This part forms one long side of a robot's box and carries two gearmotors on its inner face; 4,000 are needed a year, and positions are from the middle of its outer face, x along the robot and y up. Each motor has a 5.4 mm shaft at x ±71.5, y 0, and, measured from the shaft towards the middle, a 4 mm locating boss at 11.25, two M3 screws at 20.5 (y ±8.75) and a lug of 3 x 4.6 mm, 1 mm proud, at 31.5; each wheel bends the part with up to 130 N mm. Top and bottom panels lie 36 mm apart and are screwed on with M3 at x ±52.5, the bumpers likewise at x ±79, all 6 mm in from the outer face, and the bumpers, which slide on from the ends, have inner skins that stand upright at x ±94.5 up to y ±10.7 and slope from there to y ±18 at x ±84.

Panels and bumpers need threads along both edges, so the plate becomes a shallow channel: a web with two flanges, 167 mm long and 11 mm deep, bent from 1.5 mm 5052-H32. A wheel's 130 N mm loads it only lightly.

A 1.5 mm sheet is thin for an M3 thread, so eight 4.2 mm holes take clinch nuts. They start 0.9 mm from the bend and would distort if cut flat, so they are drilled in a jig after bending.

The boss locates each motor in a 4.5 mm hole, the shaft passes an 8 mm hole without touching, and a 4 x 6 mm window clears the lug so that the gear case lies flat. Two spare 3.2 mm holes flank each shaft.

Beyond the flanges the web runs on and follows the bumper's slopes with a 0.5 mm gap. Reliefs 1.5 mm wide separate it from the bends, and the flange ends have a 0.3 mm lead-in for the bumpers.

The part in CadQuery (millimetres):

```python
"""Side plate. A shallow channel, its outer face on z = 0; each flange has four holes for clinch nuts."""

import math
import cadquery as cq

WHEELBASE = 143
BOX_L, BOX_W, BOX_H = 192, 140, 39
SHEET, BEND_R = 1.5, 1.5
M3_CLEAR = 3.4
SPARE_D = 3.2
PANEL_SCREW_X, BUMPER_SCREW_X, SCREW_Y = 52.5, 79, 64
CLINCH_SHANK = (4.2, 0.9)
SLOPE_RUN, SLOPE_ANGLE = 11.5, 35
FACE_HALF = BOX_H / 2 - SLOPE_RUN * math.tan(math.radians(SLOPE_ANGLE))
LEAD_IN = 0.3  # on the ends of the flanges, which the bumpers slide over
SIDE_H, FLANGE_W, FLANGE_L = BOX_H - 2 * SHEET, 11, 167
SIDE_GAP = 0.5  # to the bumper's face and slopes
RELIEF_W, RELIEF_DEPTH = 1.5, 3.8  # bend relief
SHAFT_HOLE_D, BOSS_HOLE_D, SPARE_PITCH = 8, 4.5, 17
WINDOW_X, WINDOW_L, WINDOW_H = 31.5, 4, 6  # from the axle
MOUNT_X = 20.5
MOUNT_PITCH = 17.5
MODULE = 0.5
THIRD_OUT = 15
OUTPUT = 30
PIN_X = MODULE * (THIRD_OUT + OUTPUT) / 2
SIDES = (-1, 1)


def tan(degrees):
    return math.tan(math.radians(degrees))


def row(count, pitch):
    return [(k - (count - 1) / 2) * pitch for k in range(count)]


FLANGE_SCREWS = [end * x for end in SIDES for x in (PANEL_SCREW_X, BUMPER_SCREW_X)]


def from_axles(inward, ys=(0,)):
    """Points at a distance from each axle towards the middle of the plate."""
    return [(end * (WHEELBASE / 2 - inward), y) for end in SIDES for y in ys]


def side_web():
    """The flat web of a side plate between its two bends, with the holes for two gearmotors."""
    inset = SHEET + SIDE_GAP
    end, ear, straight = BOX_L / 2 - inset, FLANGE_L / 2 + RELIEF_W, SIDE_H / 2 - SHEET - BEND_R
    end_half = FACE_HALF - inset * tan((90 - SLOPE_ANGLE) / 2)
    quarter = [(end, end_half), (ear, end_half + (end - ear) * tan(SLOPE_ANGLE)), (ear, SIDE_H / 2 - RELIEF_DEPTH),
               (FLANGE_L / 2, SIDE_H / 2 - RELIEF_DEPTH), (FLANGE_L / 2, straight)]
    half = quarter + [(-x, y) for x, y in reversed(quarter)]
    return (
        cq.Workplane("XY")
        .polyline(half + [(-x, -y) for x, y in half]).close().extrude(SHEET)
        .pushPoints(from_axles(0)).circle(SHAFT_HOLE_D / 2).cutThruAll()
        .pushPoints(from_axles(0, row(2, SPARE_PITCH))).circle(SPARE_D / 2).cutThruAll()
        .pushPoints(from_axles(PIN_X)).circle(BOSS_HOLE_D / 2).cutThruAll()
        .pushPoints(from_axles(MOUNT_X, row(2, MOUNT_PITCH))).circle(M3_CLEAR / 2).cutThruAll()
        .pushPoints(from_axles(WINDOW_X)).rect(WINDOW_L, WINDOW_H).cutThruAll()
    )


def block(width, bend_r):
    """A block as long and high as the flanges, with its two lower long edges rounded."""
    return (
        cq.Workplane("XY")
        .box(FLANGE_L, width, FLANGE_W, centered=(True, True, False))
        .edges("|X and <Z").fillet(bend_r)
    )


web, outer_r = side_web(), BEND_R + SHEET

# flanges with their bends
plate = (
    block(SIDE_H, outer_r)
    .cut(block(SIDE_H - 2 * SHEET, BEND_R).translate((0, 0, SHEET)))
    .cut(cq.Workplane("XY").box(FLANGE_L, SIDE_H - 2 * outer_r, 2 * FLANGE_W))
    .union(web)
)

lead_ins = cq.Workplane("XY")
for end in SIDES:
    for side in SIDES:
        x, y = end * FLANGE_L / 2, side * SIDE_H / 2
        lead_ins = lead_ins.polyline([(x, y), (x - end * LEAD_IN, y), (x, y - side * LEAD_IN)]).close()
plate = plate.cut(lead_ins.extrude(FLANGE_W))

clinch_holes = (
    cq.Workplane("XZ")
    .pushPoints([(x, BOX_W / 2 - SCREW_Y) for x in FLANGE_SCREWS])
    .circle(CLINCH_SHANK[0] / 2)
    .extrude(SIDE_H, both=True)
)

result = plate.cut(clinch_holes)
```
